A 12-tooth motor stator is to be built from separate teeth, so that each coil can be wound in the open before the ring is closed. You design the sheet for one tooth and its share of the yoke.

Datum is the motor's axis. The bore is 95 mm. The closed ring measures 160.18 mm when free, and a housing shrunk over it squeezes it to about 160 mm. Neighbouring teeth must line up with each other without pins. The stack is 75 mm long.

Each side of the tooth needs room for a coil section of 136 mm², 18.2 mm long radially, on 0.9 mm of insulation. The rotor has eight poles. The field in the air gap is about 0.9 T and alternates at up to 200 Hz. Coils must not slip off toward the bore. A stator takes 150 layers in each of 12 teeth: 10.8 million sheets a year.

At 200 Hz solid iron would overheat, so the tooth is a stack of 0.5 mm M400-50A. At over ten million a year each sheet is blanked in one stroke, from strip that already carries bonding varnish.

The tooth is 15 mm wide. It gathers the flux of a 24.9 mm pitch, so 0.9 × 24.9 / 15 gives about 1.5 T. With eight poles, neighbouring teeth peak a third of a cycle apart, so each joint carries up to 1/√3, or 0.58, of that flux. The yoke is 6.5 mm deep there, and 0.58 × 0.9 × 24.9 / 6.5 gives about 2.0 T: the steel saturates at each peak, which costs some flux and torque. A deeper yoke would take coil room. The yoke's inner face is flat, square to the tooth, so the coil former sits against it.

The tip spreads to 13.2 degrees each side, which holds the coil and leaves 3 mm between teeth.

One joint face has a half-round tongue of 1.2 mm radius, the other a groove 0.02 mm larger. Half-rounds have no undercut, so the ring closes from outside. Each yoke end is 0.024 mm oversize, which makes up the free ring's extra 0.18 mm.

CAD program (build123d, mm):

```python
"""Stator lamination. One tooth with its twelfth of the yoke, along +x from the motor's axis."""

import math
from build123d import *

SEGMENTS = 12
SHEET = 0.5
STATOR_R, BORE_R, YOKE_X = 80, 47.5, 71
RING_FREE_D = 160.18
JOINT_SQUEEZE = (RING_FREE_D - 2 * STATOR_R) * math.pi / SEGMENTS / 2  # at each end of a segment's yoke
TONGUE_AT, TONGUE_R, TONGUE_PLAY = 76.75, 1.2, 0.02  # tongue and groove in the yoke's joints
TOOTH_HALF, TOOTH_ROOT_X, TIP_T, TIP_ANGLE = 7.5, 50, 1.2, 13.2


def polar(radius, angle):
    return radius * math.cos(math.radians(angle)), radius * math.sin(math.radians(angle))


def lean(height, angle):
    return height * math.tan(math.radians(angle))


half = 180 / SEGMENTS + math.degrees(JOINT_SQUEEZE / STATOR_R)
with BuildPart() as lamination:
    with BuildSketch():
        with BuildLine():
            Polyline(polar(STATOR_R, half), (YOKE_X, lean(YOKE_X, half)), (YOKE_X, TOOTH_HALF), (TOOTH_ROOT_X, TOOTH_HALF),
                     polar(BORE_R + TIP_T, TIP_ANGLE), polar(BORE_R, TIP_ANGLE))
            mirror(about=Plane.XZ)
            RadiusArc(polar(STATOR_R, half), polar(STATOR_R, -half), STATOR_R)
            RadiusArc(polar(BORE_R, TIP_ANGLE), polar(BORE_R, -TIP_ANGLE), BORE_R)
        make_face()
        with Locations(polar(TONGUE_AT, half)):
            Circle(TONGUE_R)
        with Locations(polar(TONGUE_AT, -half)):
            Circle(TONGUE_R + TONGUE_PLAY, mode=Mode.SUBTRACT)
    extrude(amount=SHEET, dir=(0, 0, 1))

result = lamination.part
```
